Weld spatter falls through the slots of a turntable onto the gear that drives it. I need something to keep it off the teeth. It turns with the gear.

The gear is 244 mm across its tips and flat on top; that face and the gear's axis are your datum. Standing on it are:
- six posts, 20 mm across, at radius 104 mm and 14° + 60° steps. They carry welding current into the gear, so their feet need bare contact;
- six M8 cap screws at radius 78 mm and 44° + 60° steps, in 9 mm holes through the gear.

A fixed bridge passes 4 mm above the gear near its edge. Beside it a 28 mm shaft turns on an axis 138 mm from the gear's. The space above is needed for clamping bolts. The middle must stay open for a 105 mm bore. 150 a year.

With 4 mm under the bridge, only a flat sheet will do. I use 1.5 mm DC01, which leaves 2.5 mm.

Its outside is 244 mm, exactly the gear's tips, so every tooth is covered. It can't be much larger: the neighbouring shaft comes within 124 mm of the axis, 2 mm from the sheet's edge.

The posts must stand on bare gear. Each gets a 23 mm hole, 1.5 mm clear all round. The screws have 0.5 mm of play in the gear and 0.5 mm more in the sheet, so the sheet can sit 1 mm round at the screws. At the posts that is 1 × 104 / 78 = 1.3 mm. With only 0.5 mm clear, 0.8 mm of sheet would get under a foot. The gear's own six screws hold the cover down through 9 mm holes, which saves separate fasteners. The 136 mm opening in the middle stays well clear of the bore and leaves sheet under the whole of each screw head.

Laser cutting makes it in one pass with no bends. Steel stands the hot spatter, where a plastic sheet would melt.

The part in FreeCAD (millimetres):

```python
"""Gear cover."""

import math

import FreeCAD as App
import Part
from FreeCAD import Vector


def sin(degrees):
    return math.sin(math.radians(degrees))


def cos(degrees):
    return math.cos(math.radians(degrees))


def polar(radius, degrees):
    return Vector(radius * cos(degrees), radius * sin(degrees), 0)


CLEAR = {3: 3.4, 4: 4.5, 5: 5.5, 6: 6.6, 8: 9, 10: 11, 12: 13.5}  # ISO 273 clearance holes
MODULE = 2
GEAR_TEETH = 120
GEAR_SCREW_R, GEAR_SCREW_ANGLE = 78, 44
COVER_D, COVER_BORE, COVER_T = MODULE * (GEAR_TEETH + 2), 136, 1.5  # keeps spatter off the teeth
SLOTS = 6
POST_R, POST_ANGLE, POST_D = 104, 14, 20
GEAR_SCREWS = [polar(GEAR_SCREW_R, GEAR_SCREW_ANGLE + 60 * k) for k in range(6)]
POSTS = [polar(POST_R, POST_ANGLE + 360 / SLOTS * k) for k in range(SLOTS)]

cover = Part.makeCylinder(COVER_D / 2, COVER_T)
holes = [Part.makeCylinder(COVER_BORE / 2, COVER_T)]
for p in POSTS:  # the posts stand on the bare gear, even with the sheet 1.3 round
    holes.append(Part.makeCylinder(POST_D / 2 + 1.5, COVER_T, p))
for p in GEAR_SCREWS:
    holes.append(Part.makeCylinder(CLEAR[8] / 2, COVER_T, p))
cover = cover.cut(holes)

result = cover
Part.show(result)
```
